This is the lower of two plates, 51.6 mm apart, that hold a multirotor's four arms. Datum: aircraft centre, x right, y rearward. Every place is mirrored in x.

- M4 arm pivots: (120.1,-198.3), (72.9,171). M4 arm locks: (162.1,-222.5), (150,215.5).
- M3 spacers, 6 across: (107.1,-175.7), (116.7,181.2), (59.9,214), (66,-142), (72,60), (0,-200), (0,216).
- M3 leg mounts: (69,-17.5), (69,-2.5).
- M4 battery posts: (68,16), (68,104), (40,178), (0,73.5).
- M3 gimbal posts: (36,-203), (72,-99).
- M3 electronics: (29,-33), (29,21).
- Speed controller racks, 2.9 tapping screws from below: (0,-139), (0,-113), (0,101), (0,127).
- Sockets of 30x14 pass through at y -32 and -14, with M3 at x 19.
- Transmitter, 38x24, taped at (0,180).
- Tail panel, 2.5 thick: tabs 10 wide at (46,222.8).

Loads: 116 N down at each front pivot, 136 N in-plane from a leg, a 3.5 kg gimbal, 2.2 kg of packs. Used outdoors, dry. 150 a year.

The plate ties four arms together, so it has to resist twisting and still be light. I use 2 mm 6061-T6 sheet, laser cut and anodised. The arm bolts decide where the rotors stand, so their 4.2 mm holes are drilled after cutting. The other screws get clearance holes: 3.4 for M3 and the 2.9 tapping screws, and 4.5 for M4.

The outline is an hourglass. It is 373 mm wide at the front and 331 at the rear, to reach round the lock bolts. At the waist it draws in to 149, which leaves about 3.6 mm of metal outside the leg mounts' screw holes.

Between the rows of holes, 22 windows take out metal and leave a ladder of ribs with unbroken side rails. Their corners have a 2 mm radius. The socket openings are 30.8 x 14.8, with a 3.2 mm web between them. Two round-ended slots, 2.7 wide, take the tail panel's tabs.

The part in build123d (millimetres):

```python
"""Bottom plate."""

import math
from build123d import *

CLEAR = {2: 2.4, 2.5: 2.9, 3: 3.4, 4: 4.5}  # clearance holes
SPAN = 610
SWEEP = 30  # of the arms, from x
ARM_W = 20
FRONT_LOCK = 165
FRONT_PIVOT = 213.5
REAR_LOCK = 179
REAR_PIVOT = 268
REAR_FOLD = 60
BOLT_HOLE = 4.2
SHEET = 2.5
FLOOR_T = 2
NOSE, TAIL = (0, -218), (0, 229)
FRONT_HORN, REAR_HORN = [(176, -243), (187, -215)], [(166, 210), (153, 242)]
FRONT_FLANK = [(125, -176), (93, -137)]  # through the first point to the second
FRONT_WAIST, REAR_WAIST, REAR_FLANK = [(79, -80), (75, 0)], [(78, 60), (89, 112)], (118, 170)
NECK = [(74, -131), (38, -131), (38, -45), (74, -45), (80, -32), (75, -6)]  # the top plate's notch and the bump behind it
CORNER_R = 2
LADDER = [
    [(32, -187), (103, -187), (90, -168), (32, -168)],
    [(4, -187), (17, -187), (17, -168), (4, -168)],
    [(32, -152), (58, -152), (58, -142), (32, -142)],
    [(4, -152), (17, -152), (17, -142), (4, -142)],
    [(31, -30), (61, -30), (61, 8), (31, 8)],
    [(31, 33), (62, 33), (66, 86), (31, 86)],
    [(31, 112), (70, 112), (70, 146), (55, 156), (55, 168), (31, 168)],
    [(5, 152), (16, 152), (16, 168), (5, 168)],
    [(31, 188), (50, 188), (65, 206), (31, 206)],
    [(5, 188), (16, 188), (16, 206), (5, 206)],
]
FLOOR_WINDOW = [(31, -110), (61, -110), (61, -50), (31, -50)]
SPACER_D = 6
TAIL_PANEL, TAIL_TABS, TAIL_TAB = (116, 221.5), 92, 10  # width and y; pitch and width of its tabs
STOP_PLAY = 0.03
STOP_LEVER = 43
SIDE_SPACERS, END_SPACERS = [(66, -142), (72, 60)], [(0, -200), (0, 216)]
LEG_AT = (69, -10)
LEG_SCREWS = 15
TRAY_Y = 60
TRAY_POSTS = [(68, -44), (68, 44), (40, 118)]
PACK = (65, 165, 50)
PACK_Y = 165
STOP_D = 12
STOP_PAD_T = 3
PACK_STOP = -(PACK[1] + STOP_D) / 2 - STOP_PAD_T  # y of the battery post on the centre line, from the packs' middle
PDB_Y = -6
PDB_HOLES = (58, 54)
RACK_Y = (-126, 114)
RACK_SCREWS = 26
SOCKET_Y = (-32, -14)
SOCKET = (30, 14)
SOCKET_SCREWS = 38
PAN_Y = -181
DAMPER_FRONT, DAMPER_REAR = (36, -22), (72, 82)


def polar(r, angle, origin=(0, 0)):
    return (origin[0] + r * math.cos(math.radians(angle)), origin[1] + r * math.sin(math.radians(angle)))


def both_sides(points):
    return [(side * x, y) for x, y in points for side in (-1, 1)]


def grid(size, y=0):
    return [(sx * size[0] / 2, y + sy * size[1] / 2) for sx in (-1, 1) for sy in (-1, 1)]


def on_arm(along, front):
    """A place on a right arm's middle line, in plan."""
    return polar(along, 180 - SWEEP if front else 180 + SWEEP, (SPAN / 2, -SPAN / 2 if front else SPAN / 2))


def fold_stop(pivot, stub_heading):
    """At a front root, one spacer meets the stub when the arm is spread and the arm's side when it is folded."""
    half = (stub_heading - 90) / 2
    return polar((ARM_W / 2 + SPACER_D / 2 + STOP_PLAY) / math.sin(math.radians(half)), 90 + half, pivot)


def side_stop(pivot, heading, side):
    """A spacer that meets the arm's left or right side when the arm has this heading."""
    return polar(ARM_W / 2 + SPACER_D / 2 + STOP_PLAY, heading + 90 * side, polar(STOP_LEVER, heading, pivot))


RIGHT_PIVOTS = [on_arm(FRONT_PIVOT, True), on_arm(REAR_PIVOT, False)]
PIVOTS = both_sides(RIGHT_PIVOTS)
LOCKS = both_sides([on_arm(FRONT_LOCK, True), on_arm(REAR_LOCK, False)])
SPACERS = both_sides([fold_stop(RIGHT_PIVOTS[0], 180 - SWEEP), side_stop(RIGHT_PIVOTS[1], SWEEP, -1), side_stop(RIGHT_PIVOTS[1], SWEEP + REAR_FOLD, 1), *SIDE_SPACERS]) + END_SPACERS
TRAY_HOLES = [(x, TRAY_Y + y) for x, y in both_sides(TRAY_POSTS)] + [(0, PACK_Y + PACK_STOP)]
LEG_HOLES = both_sides([(LEG_AT[0], LEG_AT[1] + side * LEG_SCREWS / 2) for side in (-1, 1)])
SOCKET_INSERTS = both_sides([(SOCKET_SCREWS / 2, 0)])
SOCKET_HOLES = [(x, y) for y in SOCKET_Y for x, _ in SOCKET_INSERTS]
STACK_HOLES = grid(PDB_HOLES, PDB_Y)
RACK_HOLES = [(0, y + side * RACK_SCREWS / 2) for y in RACK_Y for side in (-1, 1)]
DAMPERS = both_sides([DAMPER_FRONT, DAMPER_REAR])
DAMPER_HOLES = [(x, PAN_Y + y) for x, y in DAMPERS]


def plate_sketch(notched):
    """The hourglass outline with its ladder of windows."""
    with BuildSketch() as plate:
        with BuildLine():
            ThreePointArc((-FRONT_HORN[0][0], FRONT_HORN[0][1]), NOSE, FRONT_HORN[0])
            ThreePointArc((-REAR_HORN[1][0], REAR_HORN[1][1]), TAIL, REAR_HORN[1])
            with BuildLine() as side:
                Line(*FRONT_HORN)
                ThreePointArc(FRONT_HORN[1], *FRONT_FLANK)
                if notched:
                    FilletPolyline(FRONT_FLANK[1], *NECK, FRONT_WAIST[1], radius=3)
                else:
                    ThreePointArc(FRONT_FLANK[1], *FRONT_WAIST)
                ThreePointArc(FRONT_WAIST[1], *REAR_WAIST)
                ThreePointArc(REAR_WAIST[1], REAR_FLANK, REAR_HORN[0])
                Line(*REAR_HORN)
            mirror(side.line, Plane.YZ)
        make_face()
        fillet([v for v in plate.vertices() if abs(v.X) > 150], CORNER_R)
        with BuildSketch(mode=Mode.SUBTRACT) as windows:
            for corners in LADDER if notched else [*LADDER, FLOOR_WINDOW]:
                Polygon(*corners, align=None)
            fillet(windows.vertices(), CORNER_R)
            mirror(about=Plane.YZ)
        with Locations(*both_sides([(TAIL_TABS / 2, TAIL_PANEL[1] + SHEET / 2)])):
            SlotCenterToCenter(TAIL_TAB, SHEET + 0.2, mode=Mode.SUBTRACT)
        with Locations(*SPACERS, *LEG_HOLES):
            Circle(CLEAR[3] / 2, mode=Mode.SUBTRACT)
        with Locations(*PIVOTS):
            Circle(BOLT_HOLE / 2, mode=Mode.SUBTRACT)
    return plate.sketch


with BuildPart() as plate:
    extrude(plate_sketch(False), FLOOR_T, dir=(0, 0, 1))
    with BuildSketch():
        with Locations(*[(0, y) for y in SOCKET_Y]):
            RectangleRounded(SOCKET[0] + 0.8, SOCKET[1] + 0.8, CORNER_R)
    extrude(amount=FLOOR_T, mode=Mode.SUBTRACT)
    with Locations(*LOCKS):
        Hole(BOLT_HOLE / 2)
    with Locations(*STACK_HOLES, *DAMPER_HOLES, *SOCKET_HOLES, *RACK_HOLES):
        Hole(CLEAR[3] / 2)
    with Locations(*TRAY_HOLES):
        Hole(CLEAR[4] / 2)

result = plate.part
```
